This part fixes a toggle latch's lever to a 1 mm steel wall. Wall face x = 0, pivot height z = 0, latch centre y = 0.

Lever: a channel, 18 mm inside and 20 outside, that turns on a 3 mm pin at x = 8.5. Shut, it covers the base up to z = 49, the tip of its finger tab, and its cheeks come within 1.5 mm of the wall between z = 13 and 21. Opened by 96°, its tail edge lands at x = 1.5, z = −6.5 and needs a stop.

Loop: a 3 mm wire whose two ends pass in through the cheeks at z = 15 to within 4.3 mm of the centre. With the lever shut they must come to rest at x = 8.5, pressing with about 20 N.

The wall has 4.2 mm holes at z = 12 and 40. The loop pulls the pivot down with 211 N. Indoor use, wiped with isopropanol; 8,000 a year.

Everything the lever needs can stand up from one flat strip, so I stamp it in a progressive die from 304, 1.5 mm thick.

Two ears carry the pin in 3.2 mm holes. They are 17.6 mm apart outside, which leaves 0.2 mm to each cheek. Bearing pressure is 211 / (2 × 3 × 1.5) = 23 MPa.

Above the ears the sides continue as flanges 7 mm high, up to z = 30. The wire's underside is at 8.5 − 1.5 = 7 mm, so the flanges stop both wire ends exactly at the shut position.

Below the pivot the plate runs on to z = −10 as a tail 11.6 mm wide, and the open lever lands on it. The plate widens to 20 mm only above z = 32, past the place where the cheeks come close to the wall.

Rivet holes 28 mm apart take the tilt: 211 × 8.5 / 28 = 64 N of pull, little for a 4 mm rivet.

The model, in build123d:

```python
"""Latch base. A channel with two ears and flat ends. Shut, the ends of the loop lie on its flanges."""

from math import radians, tan
from build123d import *

SHEET, THICK_SHEET = 1, 1.5  # folds have an inside radius of one thickness
BEND = 2 * SHEET
RIVET_HOLE = 4.2
PIVOT_X = 8.5
PIN_D = 3
PIN_HOLE = 3.2
LATCH_W, BASE_TOP, BASE_TAIL, BASE_RIVETS, EAR_R, EAR_PLAY = 20, 55, 10, (12, 40), 4.5, 0.2
BASE_CHANNEL = 30  # flanges under the lever


def bent(*corners, t=SHEET, inside=None):
    """Section of even thickness whose outside runs anticlockwise through the corners."""
    start, *points = map(Vector, corners)
    with BuildSketch() as section:
        with BuildLine():
            for corner, after in zip(points, points[1:]):
                way_in, way_out = (corner - start).normalized(), (after - corner).normalized()
                setback = ((inside or t) + t) * tan(radians(way_in.get_angle(way_out) / 2))
                flat = Line(start, corner - way_in * setback)
                start = corner + way_out * setback
                TangentArc(flat @ 1, start, tangent=way_in)
            Line(start, points[-1])
            offset(amount=t, side=Side.LEFT)
        make_face()
    return section.sketch


ear, flange, pad = LATCH_W / 2 - SHEET - EAR_PLAY, PIVOT_X - PIN_D / 2, BASE_CHANNEL + BEND
with BuildPart() as base:
    with BuildSketch():
        add(bent((PIVOT_X + EAR_R, ear), (0, ear), (0, -ear), (PIVOT_X + EAR_R, -ear), t=THICK_SHEET))
    extrude(amount=EAR_R, both=True)
    fillet(base.edges().filter_by(Axis.Y).group_by(Axis.X)[-1], EAR_R - 0.5)
    with BuildSketch():
        add(bent((flange, ear), (0, ear), (0, -ear), (flange, -ear), t=THICK_SHEET))
    extrude(amount=BASE_CHANNEL, dir=(0, 0, 1))
    with BuildSketch(Plane.YZ):
        with Locations((0, -BASE_TAIL)):
            Rectangle(2 * (ear - 2 * THICK_SHEET), BASE_TOP, align=(Align.CENTER, Align.MIN))
        with Locations((0, (pad + BASE_TOP) / 2)):
            RectangleRounded(LATCH_W, BASE_TOP - pad, 3)
    extrude(amount=THICK_SHEET)
    with Locations(Plane.YZ), Locations([(0, z) for z in BASE_RIVETS]):
        Hole(RIVET_HOLE / 2)
    with Locations(Plane.XZ), Locations((PIVOT_X, 0)):
        Hole(PIN_HOLE / 2)

result = base.part
```
